This part is the backbone of a 63 g racing quadcopter. Datum: centre of its top face, nose to -y, mm.

- Motors stand on top at (±37.1, ±37.1). Each has three M1.4 threads on a 6.6 circle, one pointing outward along the diagonal. Its shaft, with a 2.6 clip, reaches 1.1 below the face.
- M2 screws at (±18.0, 0) and (0, ±18.0) have 2.5 shoulders that stop on the top face.
- Four sockets, 5.5 x 3.2, hang into it, mouths down, at (±12.4, ±5.0), long sides square to the diagonals. A USB socket, 7.5 x 2.5, does likewise at (6.6, -10.8).
- Each motor's wires, a 2.2 bundle, pass from above to below between motor and socket.
- A pack mount bears on the underside along x = 0, within ±1.9, and within 3.2 of the nose and tail screws' axes.
- Each motor lifts 1.1 N. Crashes are frequent, and the bells are 13.5 across.
- Air from the propellers should pass freely.
- 20,000 a year.

Thrust is small and crashes are not, so I want a strong sheet with little area. 7075-T6, 2 mm thick, is stamped to outline. The small holes are drilled, since punches about as thin as the sheet would break.

Each arm is two struts round a triangular window, which passes the wires and the air. At their inner ends the struts total 8.3 mm. Over a 34 mm lever, 1.1 N gives about 7 MPa there, and yield comes near 80 N.

Each motor pad has four lobes that reach 8.9 mm from the shaft, about 2 mm beyond the bell, to take knocks. A 3.2 mm hole clears the shaft's clip.

Two openings take the sockets and leave a 4 mm spine for the pack mount. The screw holes are 2.1 mm, so the 2.5 mm shoulders can't pass. Tumbling rounds the edges that the wires touch, and the plate is anodised black.

The part in CadQuery (millimetres):

```python
"""Frame plate."""

import math
import cadquery as cq

WHEELBASE = 105
ROTOR_XY = WHEELBASE / 2 / math.sqrt(2)
ROTOR_SIDES = [(-1, 1), (-1, -1), (1, 1), (1, -1)]  # rotors 1 to 4; 1 and 4 turn clockwise
STACK_PITCH = 25.5  # whoop board pattern, M2, turned 45 degrees
STACK_R = STACK_PITCH / math.sqrt(2)
STACK_XY = [(-STACK_R, 0), (STACK_R, 0), (0, STACK_R), (0, -STACK_R)]  # the sides, tail, nose
PLATE_T = 2
PLATE_NOSE, PLATE_WAIST = (0, 24.5, 3.2), (22.5, 0, 4)
INNER_STRUT, OUTER_STRUT = [(10.3, 15, 1.2), (31.9, 33.9, 3.5)], [(31.3, 29.6, 5.5)]
ARM_WINDOW = [(14.1, 11.6, 0.85), (26.2, 24, 0.85), (20.3, 4.1, 1.1)]
LOBE_ANGLES, LOBE_R, LOBE_W, LOBE_CORNER = (114, 33, -33, -114), 8.9, 3.2, 1.1  # from the line of the arm
VALLEY_R, VALLEY_CORNER = 4.7, 2.8
PLATE_OPENING = [(2, 18.5, 1.2), (17.2, 3.3, 1), (14.2, 0, 2.5)]  # half of an opening under the board's sockets
SHAFT_RELIEF_D, MOTOR_HOLE_D, STACK_HOLE_D = 3.2, 1.6, 2.1
MOTOR_PCD = 6.6


def polar(r, angle):
    return r * math.cos(math.radians(angle)), r * math.sin(math.radians(angle))


def both_sides(half):
    """A whole outline from its half on +x."""
    return [*half, *((-x, *rest) for x, *rest in reversed(half) if x)]


def outline(corners):
    """A closed wire through corners (x, y, r), each rounded by its own third number."""
    points = [cq.Vector(x, y, 0) for x, y, _ in corners]
    wire = cq.Workplane("XY")
    for i, (p, (_, _, r)) in enumerate(zip(points, corners)):
        back = (points[i - 1] - p).normalized()
        ahead = (points[(i + 1) % len(points)] - p).normalized()
        half_angle = back.getAngle(ahead) / 2
        trim = r / math.tan(half_angle)
        start, end = p + back * trim, p + ahead * trim
        middle = p + (back + ahead).normalized() * (r / math.sin(half_angle) - r)
        wire = wire.lineTo(start.x, start.y) if i else wire.moveTo(start.x, start.y)
        wire = wire.threePointArc((middle.x, middle.y), (end.x, end.y))
    return wire.close()


def arm_angle(sx, sy):
    return math.degrees(math.atan2(sy, sx))


def motor_place(sx, sy):
    """The motor's +x points out along its arm."""
    return cq.Location((sx * ROTOR_XY, sy * ROTOR_XY, 0), (0, 0, 1), arm_angle(sx, sy))


def place_xy(place, x, y):
    """Where a point of a place lies on the plate."""
    return (place * cq.Location((x, y, 0))).toTuple()[0][:2]


def motor_holes():
    return [place_xy(motor_place(*side), *polar(MOTOR_PCD / 2, a)) for side in ROTOR_SIDES for a in (0, 120, 240)]


def plate_corners():
    pad = []
    for angle, following in zip(LOBE_ANGLES, [*LOBE_ANGLES[1:], None]):
        lobe = motor_place(1, 1) * cq.Location((0, 0, 0), (0, 0, 1), angle)
        pad += [(*place_xy(lobe, LOBE_R, side * LOBE_W / 2), LOBE_CORNER) for side in (1, -1)]
        if following is not None:
            pad.append((*(ROTOR_XY + v for v in polar(VALLEY_R, 45 + (angle + following) / 2)), VALLEY_CORNER))
    quarter = [PLATE_NOSE, *INNER_STRUT, *pad, *OUTER_STRUT]
    half = [*quarter, PLATE_WAIST, *((x, -y, r) for x, y, r in reversed(quarter))]
    return both_sides(half)


def plate_openings():
    """The corners of the two openings beside the spine, and of the four arms' windows."""
    opening = [*PLATE_OPENING, *((x, -y, r) for x, y, r in reversed(PLATE_OPENING) if y)]
    return [*([(sx * x, y, r) for x, y, r in opening] for sx in (-1, 1)), *([(sx * x, sy * y, r) for x, y, r in ARM_WINDOW] for sx, sy in ROTOR_SIDES)]


def make_frame_plate():
    plate = outline(plate_corners()).extrude(-PLATE_T)
    for corners in plate_openings():
        plate = plate.cut(outline(corners).extrude(-PLATE_T))
    return (
        plate
        .pushPoints(STACK_XY).hole(STACK_HOLE_D)
        .pushPoints([(sx * ROTOR_XY, sy * ROTOR_XY) for sx, sy in ROTOR_SIDES]).hole(SHAFT_RELIEF_D)
        .pushPoints(motor_holes()).hole(MOTOR_HOLE_D)
    )


result = make_frame_plate()
```
